The shell of a bench syringe pump, 400 a year, forms front, 35° screen slope, deck, rear and bottom edges between side walls at x ±138.5 mm; from mid-width, mid-depth and underside it spans y ±139 and z 0 to 85, with the deck from y −44 back. M4 screws at (−124.5, 47.5±45), (78 and 122, 47.5±47) and (84, 47.5±27) fix the drive, which contains its own thrust, its belt passes within x 74 to 102, y 29 to 66, and a 105.5×67 mm touchscreen on 122×64 mm fixings, under a film, is centred 50.5 mm down the slope. At z 52 the rear takes an inlet (27×31 mm, x −85, screws 40 apart), switch (12.8×19 mm, x −40) and socket (18.6×11 mm, x −5, screws 25 apart), at z 30 an M4 earth stud (x −120); a 260×258 mm plate closes the bottom, and ethanol wipes the outside.

Three faces need openings, and 400 a year is too few for a press tool. So the shell is laser-cut flat from 1.5 mm DC01 steel, with every opening in one cut, then bent five times to the same 1.5 mm inside radius. The mild steel can be welded to the side walls, and powder coat protects it from moisture and ethanol.

The drive contains its thrust, so the sheet carries none of it. Its eight 4.5 mm holes are cut together, which lets the deck set the spacing of the drive's blocks at assembly.

The screen window is 107 × 68.5 mm and leaves 0.75 mm round the glass. Four 4.2 mm holes beside it take pressed-in standoffs, so no screw heads lift the film.

At the bottom, front and rear edges turn in by 14.5 mm. The plate's edge lies 10 mm in from the outline, so it overlaps each return by 4.5 mm. The returns are mitred at their ends.

CAD program (CadQuery, mm):

```python
"""Housing."""

from math import cos, radians, sin
import cadquery as cq

LENGTH, DEPTH, HEIGHT = 280, 278, 85
SHEET = 1.5
BEND_R = 1.5
DECK_DEPTH, SLOPE = 183, 35
RETURN_W = 14
MITRE_GAP = 0.5
OUTER_R = BEND_R + SHEET
BROW_Y = DEPTH / 2 - DECK_DEPTH
MID = BROW_Y + DECK_DEPTH / 2
SLOPE_L = (DEPTH - DECK_DEPTH) / cos(radians(SLOPE))
LIP_H = HEIGHT - SLOPE_L * sin(radians(SLOPE))
SCREEN_DOWN = 50.5
WINDOW = (107, 68.5)
SCREEN_PITCH = (122, 64)
END_X = -114
END_T = 21
HOLDER_X = 65
END_SCREWS = [(-END_T / 2, y) for y in (-45, 45)]
HOLDER_SCREWS = [(x, y) for x in (13, 57) for y in (-47, 47)]
MAIN_BEARING = (8, 19, 6)
WEB = 3
THRUST_X = MAIN_BEARING[2] + WEB
POCKET_END = 37
POCKET_W = 37
POCKET_R = 5.5
BRACKET_SCREWS = [(19, y) for y in (-27, 27)]
INLET_AT, INLET_CUT, INLET_PITCH = (-85, 52), (27.5, 31.5), 40  # IEC 60320 C14
SWITCH_AT, SWITCH_CUT = (-40, 52), (13, 19.2)
SOCKET_AT, SOCKET_CUT, SOCKET_PITCH = (-5, 52), (18.6, 11), 25  # D-sub DE-9
EARTH_AT = (-120, 30)
CLEAR = {3: 3.4, 4: 4.5, 5: 5.5, 6: 6.6, 8: 9}
CLINCH_HOLE = 4.2
SIDES = (-1, 1)
PANEL = cq.Location((0, BROW_Y, HEIGHT), (SLOPE, 0, 0)) * cq.Location((0, -SCREEN_DOWN, 0))

DECK_SCREWS = [(END_X + x, MID + y) for x, y in END_SCREWS] + [(HOLDER_X + x, MID + y) for x, y in HOLDER_SCREWS + BRACKET_SCREWS]
REAR_SCREWS = [(x + s * pitch / 2, z) for (x, z), pitch in ((INLET_AT, INLET_PITCH), (SOCKET_AT, SOCKET_PITCH)) for s in SIDES]

side_outline = [(-DEPTH / 2, 0), (DEPTH / 2, 0), (DEPTH / 2, HEIGHT), (BROW_Y, HEIGHT), (-DEPTH / 2, LIP_H)]

deck_cutouts = (
    cq.Sketch()
    .push([(HOLDER_X + (THRUST_X + POCKET_END) / 2, MID)])
    .rect(POCKET_END - THRUST_X, POCKET_W)
    .reset()
    .vertices()
    .fillet(POCKET_R)
    .reset()
    .push(DECK_SCREWS)
    .circle(CLEAR[4] / 2)
    .reset()
)

panel_cutouts = (
    cq.Sketch()
    .rect(*WINDOW)
    .vertices()
    .fillet(1)
    .reset()
    .rarray(*SCREEN_PITCH, 2, 2)
    .circle(CLINCH_HOLE / 2)
    .reset()
)

rear_cutouts = (
    cq.Workplane("XZ", origin=(0, DEPTH / 2, 0))
    .moveTo(*INLET_AT).rect(*INLET_CUT)
    .moveTo(*SWITCH_AT).rect(*SWITCH_CUT)
    .moveTo(*SOCKET_AT).rect(*SOCKET_CUT)
    .pushPoints(REAR_SCREWS).circle(CLEAR[3] / 2)
    .moveTo(*EARTH_AT).circle(2)
    .extrude(SHEET)
)

half, mitre = LENGTH / 2 - SHEET, RETURN_W - OUTER_R

# the open floor, between two mitred returns
x, y = LENGTH / 2 - OUTER_R - MITRE_GAP, DEPTH / 2 - OUTER_R - MITRE_GAP
right = [(x - mitre, mitre - y), (x, -y), (half, -y), (half, y), (x, y), (x - mitre, y - mitre)]
floor = cq.Workplane("XY").polyline(right + [(-px, -py) for px, py in right]).close().extrude(SHEET)

housing = (
    cq.Workplane("YZ", origin=(-half, 0, 0))
    .polyline(side_outline)
    .close()
    .extrude(2 * half)
    .edges("|X")
    .fillet(OUTER_R)
    .faces("<X or >X")
    .shell(-SHEET)
    .cut(floor)
    .cut(cq.Workplane("XY", origin=(0, 0, HEIGHT)).placeSketch(deck_cutouts).extrude(-SHEET))
    .cut(cq.Workplane(cq.Plane(PANEL)).placeSketch(panel_cutouts).extrude(-SHEET))
    .cut(rear_cutouts)
)

result = housing
```
